Inside an aluminium terminal box, all protective earth wires have to meet at one piece of metal on the bare floor. Four M4 fixings stand in a line, at 0, 36, 72 and 88 mm. The first is a stud that takes a 4 mm² lead out to the frame; the others each clamp a ring lug with a 1 mm² wire.

Two cable glands come up through the floor beside this line, 8 mm off it, at 18 and 54 mm. Their 16 mm threads stand 2 mm above the floor. On their side the bare floor ends 7 mm from the line. On the other side there are 9 mm to the terminals, and before the first fixing 7.5 mm to the wall. The circuits are fused at 6 A. 400 a year.

A flat strip on the four fixings joins every lug directly and doesn't rely on the casting to carry the current. I laser it from 2 mm brass, which conducts well enough and stays firm under screws.

The strip is 100 × 14 mm, with 5 mm corners and four 4.5 mm holes for M4. It reaches 6 mm past the first hole, inside the 7.5 mm available.

The glands cut into one edge. I clear them with 18 mm arcs, 1 mm round the threads, and that leaves necks 7 mm wide. A neck has 14 mm² of brass, which at about 28% of copper's conductivity equals 3.9 mm² of copper. That is nearly the lead to the frame, and almost four times each 1 mm² wire, so the necks are no bottleneck.

The model, in CadQuery:

```python
"""Earth bar. Joins all earth lugs, and lies on the bare floor of the box.

The origin is the middle of the box's underside. The first fixing stands at x = 28, y = -54, and the line runs toward +y.
"""

import cadquery as cq

TERMINAL_FLOOR = 6
GLAND_XY = [(36, -36), (36, 0), (-36, 36)]  # index motor, cam motor, trunk
EARTH_BAR_X, EARTH_BAR_Y, EARTH_BAR_T, EARTH_STUD_X, GLAND_ROOM = (20, 34), (-60, 40), 2, 28, 18
EARTH_STUDS = [(EARTH_STUD_X, y) for y in (-18, 18, 34, -54)]  # index motor, cam motor, supply, body


def slab(plane, us, vs, length, corner):
    """A rounded rectangle, raised from a plane."""
    return (
        plane.center(sum(us) / 2, sum(vs) / 2)
        .rect(us[1] - us[0], vs[1] - vs[0])
        .extrude(length)
        .edges("|Z")
        .fillet(corner)
    )


floor = cq.Workplane("XY", origin=(0, 0, TERMINAL_FLOOR))

bar = slab(floor, EARTH_BAR_X, EARTH_BAR_Y, EARTH_BAR_T, 5)
bar = bar.cut(floor.pushPoints([(x, y) for x, y in GLAND_XY if x > 0]).circle(GLAND_ROOM / 2).extrude(EARTH_BAR_T))
bar = bar.cut(floor.pushPoints(EARTH_STUDS).circle(4.5 / 2).extrude(EARTH_BAR_T))

result = bar
```
